We need the lid over the front opening of a robot's sealed hull. It also has to cool the electronics and carry the camera head.

Take x forward from the front wheel axis, y from the middle, and heights from the hull's flat top. The opening runs x = -47.5 to 63.5, y = ±92. Threaded M3 holes wait at x = -57 and 73, y = 0, ±51, ±102, and at x = 8, y = ±102. Room: x = -63.5 to 79, y = ±108.

Hanging below on M3 screws (x, y):
- three motor drives: x = -19, y = ±25 about -58, 0 and 58
- a 10 W radio: x = 22 and 54, y = -13 and 87
- a brake resistor, up to 156 W for a stair flight: x = 38, y = -86 and -26

On top, 7 mm above the hull, stand two head brackets, each held by two M5 screws from below at x = 22 and 34, y = ±73. IP67. 300 a year.

The lid is a heat sink first, so it is solid aluminium with the modules screwed flat against its underside. 6061-T6 plate is milled to 140 × 213 mm.

The rim is 4 mm thick, enough for the M3 screws. A raised area of 116 × 188 mm brings the middle to the 7 mm that the brackets ask for. That thickness also lets the module threads end blind: 4.5 mm of thread, drilled 5.5 deep, leaves 1.5 mm of unbroken metal above, and 0.75 mm over the point of the 2.5 mm drill.

A 2.5 mm rubber cord lies in a groove 3.3 wide and 1.95 deep, 4 mm outside the opening and inside the screws. The lid closes metal to metal, which fixes the squeeze at 0.55 mm.

Only the four bracket screws go right through inside the seal. Each is countersunk from below and has a 1.15 mm deep O-ring recess on top, under the bracket.

The part in CadQuery (millimetres):

```python
"""Front lid."""

import cadquery as cq

SIDES = (-1, 1)
HULL_Y = 112
FLANGE_T = 4
GASKET_GAP = 1.5
TUBE_Y = HULL_Y - FLANGE_T - GASKET_GAP
LID_Y, LID_SCREW_Y, WINDOW_Y = TUBE_Y, 102, 92
FRONT_LID = (-62, 78)
FRONT_LID_T = 4
PLINTH_T = 7
LID_EDGE, SEAL_EDGE, WINDOW_EDGE = 5, 10.5, 14.5  # screws, cord and window, in from a lid's ends
CORD_GROOVE = (3.3, 1.95)
PLINTH, PLINTH_NOTCH = (-50, 66, 94), (3, 26)  # from, to, half width; depth and width of the notch in its front edge
LUG_SEAL = 6
SMALL_CORD, SMALL_GROOVE = 1.5, (2, 1.15)  # cord of the O-rings round the bracket screws; width and depth of their groove
HEAD_Y = 51.5
HEAD_CAP_T = 6
HEAD_CAP_Y = HEAD_Y + GASKET_GAP
CHEEK_Y = HEAD_CAP_Y + HEAD_CAP_T + 5
CHEEK_T = 18
FOOT_REAR = 54
LUG_SCREWS = [(-20, 0), (-32, 0)]
SERVO_X = -19
SERVO_Y = (-58, 0, 58)
SERVO_HOLES = (-25, 25)
RADIO_AT = (38, 37)
RADIO_HOLES = [(a * 16, b * 50) for a in SIDES for b in SIDES]
RESISTOR_AT = (38, -56)
RESISTOR_HOLES = [(0, s * 30) for s in SIDES]
THREAD_PITCH = {3: 0.5, 4: 0.7, 5: 0.8, 6: 1, 8: 1.25}
CLEARANCE = {3: 3.4, 4: 4.5, 5: 5.5, 6: 6.6, 8: 9}


def drill(body, points, d, depth):
    """Blind holes drilled upwards from the underside, z = 0."""
    return body.copyWorkplane(cq.Workplane("XY")).pushPoints(points).circle(d / 2).cutBlind(depth)


def tap(body, points, d, depth):
    """A blind tapped hole, drilled two pitches deeper than its thread."""
    body = drill(body, points, d, depth)
    return drill(body, points, d - THREAD_PITCH[d], depth + 2 * THREAD_PITCH[d])


def countersink(body, points, d):
    """Clearance hole and seat for an ISO 10642 head, from the underside."""
    below = cq.Workplane(cq.Plane(origin=(0, 0, 0), xDir=(1, 0, 0), normal=(0, 0, -1)))
    # seen from below, y runs the other way
    return body.copyWorkplane(below).pushPoints([(x, -y) for x, y in points]).cskHole(CLEARANCE[d], 2 * 1.12 * d, 90)


def rounded_box(x0, x1, y, radius, height, z=0):
    return (
        cq.Workplane("XY", origin=((x0 + x1) / 2, 0, z))
        .rect(x1 - x0, 2 * y)
        .extrude(height)
        .edges("|Z")
        .fillet(radius)
    )


def lid_screws(lid):
    ends = (lid[0] + LID_EDGE, lid[1] - LID_EDGE)
    return [(x, k * LID_SCREW_Y / 2) for x in ends for k in range(-2, 3)] + [(sum(lid) / 2, s * LID_SCREW_Y) for s in SIDES]


def window(lid, grown, height):
    return rounded_box(lid[0] + WINDOW_EDGE - grown, lid[1] - WINDOW_EDGE + grown, WINDOW_Y + grown, 6 + grown, height)


def lid_blank(lid, thickness):
    middle, (wide, deep) = WINDOW_EDGE - SEAL_EDGE, CORD_GROOVE
    groove = window(lid, middle + wide / 2, deep).cut(window(lid, middle - wide / 2, deep))
    blank = rounded_box(*lid, LID_Y, 4, thickness).faces(">Z").edges().chamfer(0.8).cut(groove)
    return drill(blank, lid_screws(lid), CLEARANCE[3], thickness)


SERVO_SCREWS = [(SERVO_X, y + hole) for y in SERVO_Y for hole in SERVO_HOLES]
MODULE_SCREWS = SERVO_SCREWS + [(middle[0] + x, middle[1] + y) for middle, holes in ((RADIO_AT, RADIO_HOLES), (RESISTOR_AT, RESISTOR_HOLES)) for x, y in holes]
FOOT_SCREWS = [(FOOT_REAR + x, s * (CHEEK_Y + CHEEK_T / 2) + y) for s in SIDES for x, y in LUG_SCREWS]

plinth_height = PLINTH_T - FRONT_LID_T
notch = rounded_box(PLINTH[1] - PLINTH_NOTCH[0], PLINTH[1] + 20, PLINTH_NOTCH[1] / 2, 8.5, plinth_height, FRONT_LID_T)
plinth = rounded_box(*PLINTH, 6, plinth_height, FRONT_LID_T).cut(notch)

lid = lid_blank(FRONT_LID, FRONT_LID_T).union(plinth)
lid = tap(lid, MODULE_SCREWS, 3, 4.5)  # the lid is the heat sink of drives, radio and brake resistor
lid = countersink(lid, FOOT_SCREWS, 5)
lid = (
    lid.copyWorkplane(cq.Workplane("XY", origin=(0, 0, PLINTH_T)))
    .pushPoints(FOOT_SCREWS)
    .circle((LUG_SEAL + SMALL_CORD + SMALL_GROOVE[0]) / 2)
    .cutBlind(-SMALL_GROOVE[1])
)

result = lid
```
